- Job: keep water out of a solar connector where the cable enters, to IP68, for 25 years at -40 to +90 °C.
- Cable jacket: 5.5 to 9 mm, all with the same piece. A crimped pin with a 5.6 mm collar goes through first, from the rear.
- Datum: the rear end face of the connector's body.
- Ahead of it: a counterbore 11.8 across and 1.5 deep, ending in a shoulder round a 9.2 bore. The leak path here must be closed too.
- Behind it: a clamp with twelve fingers. Its inside is 11.0 across at the datum, narrowing 2.1° a side to 10.4 at 8.0. Hooks 9.9 across sit from 8.0 to 8.7 and must hold the seal during assembly.
- The clamp's front face lies on the datum and presses forward; its fingertips close by up to 1.5 mm a side.
- 2,000,000 a year.

Two leak paths need closing: along the cable and round the outside. Silicone stays soft over the whole temperature range, so one moulded piece does both.

For the outside, a flange 1.9 mm thick sits in the 1.5 mm counterbore and is squeezed by 21%. It is 12.0 mm across, slightly tight in its seat.

For the cable, the sleeve has a 9.2 mm bore with three lips that close to 6.9 mm. Their long ramps face the rear, where the cable comes in, and thick cable folds them forward. On 5.5 mm cable the fingers must first close a gap of 0.7 mm a side; the first lip, nearest the fingertips, then does most of the sealing.

The groove for the hooks lies over that first lip, where the rubber is still about 1 mm thick. The mould parts at the back of the flange, so flash stays off the sealing faces, and lips and groove strip out of the tool.

The model, in build123d:

```python
"""Cable seal. A sleeve with a groove for the claw's hooks, and a flange that the claw squeezes by a fifth on the housing's shoulder."""

from math import radians, tan
from build123d import *

LEAD = 0.3
BLEND = 0.4
CABLE_D = 9.2
SEAT_D = 11.8
CLAW_L = 8.7
CLAW_TAPER = 2.1
HOOK_L = 0.7
HOOK_D = 9.9
SEAL_D, SEAL_L, SEAL_FLANGE, SEAL_GRIP = 11, 9.4, 1.9, 0.1
LIPS, LIP_D, LIP_PITCH, LIP_RAMP, LIP_R = 3, 6.5, 1.8, 1.3, 0.25
SEAL_END_R = SEAL_D / 2 - (CLAW_L - HOOK_L) * tan(radians(CLAW_TAPER))


def half_section(*corners):
    """The face between the axis and a line of (x, radius) corners, to be revolved; a third number rounds its corner."""
    with BuildSketch() as section:
        Polygon((corners[0][0], 0), *[corner[:2] for corner in corners], (corners[-1][0], 0), align=None)
        for x, r, radius in (corner for corner in corners if len(corner) == 3):
            fillet(section.vertices().sort_by_distance((x, r))[0], radius)
    return section.face()


def seal_room():
    """The bore, with lips that close to 6.9; a thicker cable folds them forward."""
    bore_r = CABLE_D / 2
    lips = [corner for x in (k * LIP_PITCH - SEAL_L for k in range(LIPS)) for corner in ((x + LIP_RAMP, LIP_D / 2, LIP_R), (x + LIP_PITCH, bore_r))]
    with BuildPart() as room:
        revolve(half_section((-SEAL_L, bore_r), *lips, (SEAL_FLANGE - BLEND, bore_r), (SEAL_FLANGE, bore_r + BLEND)), Axis.X)
    return room.part


flange_r, hook_r = SEAT_D / 2 + SEAL_GRIP, HOOK_D / 2
with BuildPart() as seal:
    revolve(half_section((-SEAL_L, SEAL_END_R, LEAD), (-CLAW_L, SEAL_END_R), (-CLAW_L, hook_r), (HOOK_L - CLAW_L, hook_r),
                         (HOOK_L - CLAW_L, SEAL_END_R), (0, SEAL_D / 2), (0, flange_r), (SEAL_FLANGE, flange_r, LEAD)), Axis.X)
    add(seal_room(), mode=Mode.SUBTRACT)

result = seal.part
```
